The cash drawer of a shop counter slides on a wooden shelf without metal runners. This part is its side wall; a drawer has two.

Datum: the shelf on which the drawer slides.

- The clear height between this shelf and the one above is 84 mm.
- The drawer's front and back are 18 mm thick. Each is rebated at its ends, 12 mm wide and 12 mm deep, to receive the sides. The shoulders of the rebates are 378 mm apart.
- The bottom is a 6 mm panel with its underside 8 mm above the shelf. It enters each side by 4.5 mm.
- Load: 5 kg of coin near the front, with the drawer pulled out 240 mm of its 390 mm.
- When open, the drawer is kept from tipping by the shelf above.
- It slides many times a day; humidity varies with the seasons.
- 120 a year.

The lower edge of this wall is also the drawer's sliding surface, so I want a hard wood that wears evenly and takes wax. Oak, 12 mm thick, fills the rebates in the front and back.

The height is 82 mm, which leaves 2 mm under the upper shelf. Across the grain, oak of this height moves by about 0.8 mm over a 4% change in moisture, so the drawer should not bind in a damp season. The same 2 mm lets the open drawer droop by 2 × 240 / 150 = 3.2 mm at the front, which I accept.

The groove for the bottom starts 8 mm above the lower edge. It is 6.2 mm high and 5 mm deep, with 7 mm of wood behind it, and keeps the bottom off the shelf.

The ends are sawn square at 378 mm and glued into the rebates, so the side needs no joint of its own. The groove runs right through, and the stock can be planed and grooved in long lengths.

The part in CadQuery (millimetres):

```python
"""Drawer side."""

import cadquery as cq

DEPTH = 580
NOSE = 12  # the base frame's moulding stands out so far
CASE_Y = DEPTH / 2 - NOSE
PLY = 18
THIN_PLY = 6
FIT = 0.2
ROOM = 1
HOUSING = 5
PARTITION_Y = -130
TILL_Y = PARTITION_Y + PLY
TILL_SHELVES = 680, 782  # undersides: below the drawer and above it
DRAWER_Z = TILL_SHELVES[0] + PLY
DRAWER_L = CASE_Y - TILL_Y
DRAWER_H = TILL_SHELVES[1] - DRAWER_Z - 2 * ROOM
DRAWER_SIDE = 12
DRAWER_LAP = 6
DRAWER_LIP = 8

DRAWER_SLOT = DRAWER_LIP, DRAWER_LIP + THIN_PLY + FIT

length = DRAWER_L - 2 * DRAWER_LAP
slot = cq.Workplane("XY", origin=(0, DRAWER_SIDE - HOUSING, DRAWER_SLOT[0])).box(
    length, HOUSING, DRAWER_SLOT[1] - DRAWER_SLOT[0], centered=(True, False, False)
)
wall = (
    cq.Workplane("XY")
    .box(length, DRAWER_SIDE, DRAWER_H, centered=(True, False, False))
    .cut(slot)
)

result = wall
```
